This piece stays on the wall and holds a lamp's housing, which slides over it. Two 4 mm wall screws hold it, one above the other, 90 mm apart within 3 mm. Heights count from the housing's lower rim. The housing is 54.4 mm wide inside; its top rests on this piece at 114.2 mm, and its floor lies at 7.3 mm. An M4 x 50 screw, its 3.1 mm high head toward the wall, must stand out level at 57.5 mm and reach 60 mm from the wall. It is pulled with 90 N, or 118 N when the lamp is pushed sideways, and the housing must not turn on it. The supply cable comes from the wall and needs a 12 mm grommet hole at 80 mm. Left of centre go a terminal strip, on two M2.5 screws at 37 and 45 mm, 5 mm out, and an M3 earth screw at 67 mm, 6 mm out. 10,000 a year, dry rooms.

The stud's head must seat 10 mm from the wall, and the cable needs room behind, so I raise a bridge between two feet. One strip of 2 mm DC01 gives both in a progressive die, zinc plated afterwards. At 2 mm the M4 thread has 2.9 pitches.

The feet are 53.6 mm wide, with ears turned up to 10 mm. They fit between the housing's sides with 0.4 mm of play each and stop it turning. The bracket ends at 114.2 mm, where the housing rests, and starts at 8.3 mm, 1 mm clear of its floor.

Both slots are 11 by 4.5 mm. The upper one stands upright and gives a 4 mm screw 3.5 mm each way; the lower one lies across, to level the lamp. A punched arrow shows which way is up.

As a plain beam on its screws, the 26 mm bridge sees 118 × 90/4 / 14.7 mm³ = 181 MPa, so I want it load tested.

CAD program (FreeCAD, mm):

```python
"""Wall bracket."""

import math

import FreeCAD as App
import Part
from FreeCAD import Vector

HOUSING_H = 115
HOUSING_W = 56
SHEET, PLATE_T = 0.8, 0.8  # the shell and its end plates
KNOB_Z = HOUSING_H / 2
SWITCH_PLATE_Z = 6.5  # underside of the housing's floor
ROOM_LO, ROOM_HI = SWITCH_PLATE_Z + PLATE_T, HOUSING_H - PLATE_T
BRACKET_T, BEND_R = 2, 2
SIDE_PLAY, END_PLAY = 0.4, 1  # to the housing's sides and floor; its top rests on the upper foot and its ears
BRACKET_LO, BRACKET_HI = ROOM_LO + END_PLAY, ROOM_HI
FOOT_W = HOUSING_W - 2 * SHEET - 2 * SIDE_PLAY
FOOT_L, FOOT_R, EAR_H = 12, 2, 10
BRIDGE_W, BRIDGE_H = 26, 12
BRIDGE_LO, BRIDGE_HI = BRACKET_LO + 17, BRACKET_HI - 20
SLOT_L, SLOT_W, SLOT_PITCH = 11, 4.5, 90  # for two 4 mm wall screws in plugs, which are left out
SLOT_Z = BRACKET_HI - 8.5  # this slot stands upright and takes up the pitch; the lower one lies across and levels the lamp
ARROW_Y, ARROW_Z, ARROW_W, ARROW_L, ARROW_R = 12, BRACKET_HI - 5.5, 5.5, 8, 1  # punched, points up
GROMMET_Z, GROMMET_HOLE = 80, 12
STRIP_Y, STRIP_Z = -5, 41
BOND_Y, BOND_Z = -6, 67  # the bracket's earth screw
POLE_PITCH = 8
BRIDGE_TAPS = [(0, KNOB_Z, 4), (BOND_Y, BOND_Z, 3), (STRIP_Y, STRIP_Z - POLE_PITCH / 2, 2.5), (STRIP_Y, STRIP_Z + POLE_PITCH / 2, 2.5)]

t = BRACKET_T
X, Y, Z = Vector(1, 0, 0), Vector(0, 1, 0), Vector(0, 0, 1)


def edges_along(shape, axis):
    return [e for e in shape.Edges if isinstance(e.Curve, Part.Line) and abs(e.Curve.Direction.dot(axis)) > 0.999]


def edges_at_x(shape, axis, *xs):
    return [e for e in edges_along(shape, axis) if any(abs(e.CenterOfMass.x - x) < 0.01 for x in xs)]


def prism(points):
    return Part.Face(Part.makePolygon(points + points[:1]))


# two feet and the bridge between them
profile = [
    (0, BRACKET_LO), (t, BRACKET_LO), (t, BRIDGE_LO), (BRIDGE_H, BRIDGE_LO),
    (BRIDGE_H, BRIDGE_HI), (t, BRIDGE_HI), (t, BRACKET_HI), (0, BRACKET_HI),
    (0, BRIDGE_HI - t), (BRIDGE_H - t, BRIDGE_HI - t), (BRIDGE_H - t, BRIDGE_LO + t), (0, BRIDGE_LO + t),
]
bracket = prism([Vector(x, -BRIDGE_W / 2, z) for x, z in profile]).extrude(Y * BRIDGE_W)
for r, xs in [(BEND_R, (t, BRIDGE_H - t)), (BEND_R + t, (0, BRIDGE_H))]:
    bends = [e for e in edges_at_x(bracket, Y, *xs) if BRIDGE_LO - 1 < e.CenterOfMass.z < BRIDGE_HI + 1]
    bracket = bracket.makeFillet(r, bends)

# turned-up ears guide the housing and keep it from turning
foot = Part.makeBox(EAR_H, FOOT_W, FOOT_L, Vector(0, -FOOT_W / 2, 0))
foot = foot.makeFillet(BEND_R + t, edges_at_x(foot, Z, 0))
inside = Part.makeBox(EAR_H, FOOT_W - 2 * t, FOOT_L, Vector(t, -FOOT_W / 2 + t, 0))
inside = inside.makeFillet(BEND_R, edges_at_x(inside, Z, t))
foot = foot.cut(inside)
for z in (BRACKET_LO, BRACKET_HI - FOOT_L):
    bracket = bracket.fuse(foot.translated(Vector(0, 0, z)))
bracket = bracket.removeSplitter()

tips = [e for e in edges_at_x(bracket, Y, EAR_H) if e.Length < FOOT_L]
roots = [
    e for e in edges_along(bracket, X)
    if abs(e.CenterOfMass.y) < FOOT_W / 3 and e.CenterOfMass.x < t and e.Length < FOOT_L
]
bracket = bracket.makeFillet(FOOT_R, tips + roots)

arrow_h = math.sqrt(ARROW_L**2 - (ARROW_W / 2) ** 2)
arrow = prism([
    Vector(0, ARROW_Y - ARROW_W / 2, ARROW_Z - arrow_h / 3),
    Vector(0, ARROW_Y + ARROW_W / 2, ARROW_Z - arrow_h / 3),
    Vector(0, ARROW_Y, ARROW_Z + 2 * arrow_h / 3),
]).extrude(X * BRIDGE_H)
arrow = arrow.makeFillet(ARROW_R, edges_along(arrow, X))

r, c = SLOT_W / 2, (SLOT_L - SLOT_W) / 2
slot = Part.Face(Part.Wire([
    Part.LineSegment(Vector(0, -c, -r), Vector(0, c, -r)).toShape(),
    Part.Arc(Vector(0, c, -r), Vector(0, c + r, 0), Vector(0, c, r)).toShape(),
    Part.LineSegment(Vector(0, c, r), Vector(0, -c, r)).toShape(),
    Part.Arc(Vector(0, -c, r), Vector(0, -c - r, 0), Vector(0, -c, -r)).toShape(),
])).extrude(X * BRIDGE_H)
upper_slot = slot.rotated(Vector(0, 0, 0), X, 90).translated(Vector(0, 0, SLOT_Z))
lower_slot = slot.translated(Vector(0, 0, SLOT_Z - SLOT_PITCH))
bracket = bracket.cut(arrow).cut(upper_slot).cut(lower_slot)
for y, z, d in [(0, GROMMET_Z, GROMMET_HOLE), *BRIDGE_TAPS]:
    bracket = bracket.cut(Part.makeCylinder(d / 2, BRIDGE_H, Vector(0, y, z), X))

result = bracket
Part.show(result)
```
